A motor hangs under the tail of a robot's moving arm, inside a sheet cover that is open at its front. This piece closes the front and gives the cover something to be screwed to.

Datum: middle of the upper front edge, against the arm's underside; x to the rear, y sideways, z down, in mm.
- Arm: M4 threads, screwed from below, at x 9, y ±18.
- Cover: 95.6 wide inside, with its floor at z 80.8. M4 screws come from outside through both of its sides at x 8, z 32 and 62. They need threads to go into.
- Motor: its near side is at x 16.8. Do not touch it.
- Cables rise into the arm through a 13 mm hole centred at x 8, y 37. Leave it free.
- The arm moves at 600 mm/s and ramps at 5 m/s².

Indoor use; 200 pieces a year.

The piece is a wall and a bracket at once, so I fold it from one blank: 1.21 mm stainless 304, cut by laser and brushed to match the cover.

It is 79 mm high and 95.6 mm wide, which fills the cover's width and stays 1.8 mm above its floor. Three flanges, each 15 mm deep, point to the rear and end 1.8 mm short of the motor. The top one takes two screws into the arm. The side ones carry two M4 clinch nuts each, as nobody can reach behind them once the cover is on. The nuts are of the hardened kind for stainless sheet, as ordinary ones don't set in it.

The cable hole begins 30.5 mm from the middle. The top flange is therefore cut away beyond 27 mm, on both sides alike, and the cables pass beside it. Its bend goes too, so out there the wall ends 2.5 mm below the arm and leaves a slot too narrow for a finger. The lower edge has no flange.

CAD program (build123d, mm):

```python
"""Motor cover front.

The piece is drawn about the middle of its front face, 39.5 below the brief's datum, with x up, y sideways and z to the rear.
The screws' places are given in the robot's frame, with x to the rear and z up, where that datum lies at (225, 22, 308).
"""

from dataclasses import dataclass, replace
from build123d import *

UP = (0, 0, 1)
DOWN = (0, 0, -1)
REAR = (1, 0, 0)
BELOW = (Align.CENTER, Align.CENTER, Align.MAX)
BOTH = (-1, 1)


def frame(origin, z_dir=UP, x_dir=None):
    """A place whose z axis points along z_dir."""
    return Plane(origin, x_dir or (REAR if z_dir[2] else UP), z_dir).location


def facing(way, points):
    return [frame(point, way) for point in points]


@dataclass(frozen=True)
class Screws:
    """A pattern of like screws. Each place lies under a head; the thread that takes it begins at grip below."""
    standard: str
    m: int
    length: float
    grip: float
    places: list

    def at(self, *frames):
        return replace(self, places=[f * place for f in frames for place in self.places])

    def within(self, piece):
        return self.at(piece.inverse())


PAN = "ISO7045"
CLEARANCE = {3: 3.4, 4: 4.5, 5: 5.5, 8: 9}
COUNTERBORE = {3: 6.2, 4: 7.6, 5: 9.5}
CLINCH = {3: (4.2, 6.3, 1.5), 4: (5.4, 7.9, 2)}  # hole, body, high
SHEET, BEND = 1.21, 1.3  # 18 gauge and its inside radius
SEAM = 0.2  # gap at a folded corner
ARM_Y = 22  # the arm's middle
ARM_W = 98
ARM_BED_TOP, BED_T = 318, 10
MOTOR_COVER_FRONT, MOTOR_COVER_FLANGE = 225, 15
MOTOR_COVER_BOTTOM = 226
MOTOR_FRONT_H = ARM_BED_TOP - BED_T - MOTOR_COVER_BOTTOM - 3
MOTOR_FRONT_AT = frame((MOTOR_COVER_FRONT, ARM_Y, ARM_BED_TOP - BED_T - MOTOR_FRONT_H / 2), REAR)


def both_sides(middle, half, points, way=1):
    """Places (x, z) on two faces that look away from y = middle, or toward it."""
    return [frame((x, middle + side * half, z), (0, side * way, 0)) for side in BOTH for x, z in points]


MOTOR_FRONT_SCREWS = Screws(PAN, 4, 8, SHEET, facing(DOWN, [(MOTOR_COVER_FRONT + 9, ARM_Y + side * 18, ARM_BED_TOP - BED_T - SHEET) for side in BOTH]))
MOTOR_COVER_SCREWS = Screws(PAN, 4, 6, 2 * SHEET, both_sides(ARM_Y, ARM_W / 2, [(MOTOR_COVER_FRONT + 8, z) for z in (246, 276)]))


def block(x, y, z, mode=Mode.ADD):
    """A box; each side is a span (from, to) or a width about 0."""
    spans = [side if isinstance(side, tuple) else (-side / 2, side / 2) for side in (x, y, z)]
    with Locations(tuple((a + b) / 2 for a, b in spans)):
        Box(*(abs(b - a) for a, b in spans), mode=mode)


def drill(places, d, depth, start=0):
    with Locations(*[place * Pos(0, 0, -start) for place in places]):
        Cylinder(d / 2, depth, align=BELOW, mode=Mode.SUBTRACT)


def clearance(screws, sink=0, extra=0):
    drill(screws.places, CLEARANCE[screws.m] + extra, screws.grip)
    if sink:
        drill(screws.places, COUNTERBORE[screws.m], sink, -sink)


def clinch_holes(screws):
    drill(screws.places, CLINCH[screws.m][0], screws.grip)


def folded(plane, corners, thickness=SHEET, radius=BEND):
    """The section of a strip whose outside runs through the corners and turns square to the left at each."""
    outer = [Vector(*corner) for corner in corners]
    lefts = [Vector(UP).cross(b - a).normalized() * thickness for a, b in zip(outer, outer[1:])]
    inner = [p + a + b for p, a, b in zip(outer, [Vector(), *lefts], [*lefts, Vector()])]
    with BuildSketch(plane) as section:
        Polygon(*outer, *inner[::-1], align=None)
        for bends, r in ((outer[1:-1], radius + thickness), (inner[1:-1], radius)):
            fillet([section.vertices().sort_by_distance(p)[0] for p in bends], r)
    return section.sketch


def tray(length, width, walls):
    """Sheet with its outside on z = 0, and walls of the given heights folded up at +x, +y, -x and -y. Those at y lap the others."""
    edge = BEND + SHEET
    outside = [length / 2, width / 2] * 2
    flat = [half - edge * bool(wall) for half, wall in zip(outside, walls)]
    block((-flat[2], flat[0]), (-flat[3], flat[1]), (0, SHEET))
    for k, wall in enumerate(walls):
        if wall:
            right, left = (k - 1) % 4, (k + 1) % 4
            section = folded(Plane.XZ.offset(flat[right]), [(flat[k] - 1, 0), (outside[k], 0), (outside[k], wall)])
            extrude(Rot(0, 0, 90 * k) * section, -flat[right] - flat[left])
            lap = edge - SEAM if k % 2 else BEND - SEAM
            with Locations(Rot(0, 0, 90 * k)):
                block((outside[k] - SHEET, outside[k]), (-flat[right] - lap * bool(walls[right]), flat[left] + lap * bool(walls[left])), (edge + SEAM, wall))


top = MOTOR_FRONT_H / 2
with BuildPart() as front:
    tray(MOTOR_FRONT_H, ARM_W - 2 * SHEET, (MOTOR_COVER_FLANGE, MOTOR_COVER_FLANGE, 0, MOTOR_COVER_FLANGE))
    for side in BOTH:  # the harness passes beside the top flange
        block((top - BEND - SHEET, top), (side * 27, side * ARM_W), (0, MOTOR_COVER_FLANGE), Mode.SUBTRACT)
    clearance(MOTOR_FRONT_SCREWS.within(MOTOR_FRONT_AT))
    clinch_holes(MOTOR_COVER_SCREWS.within(MOTOR_FRONT_AT))

result = front.part
```
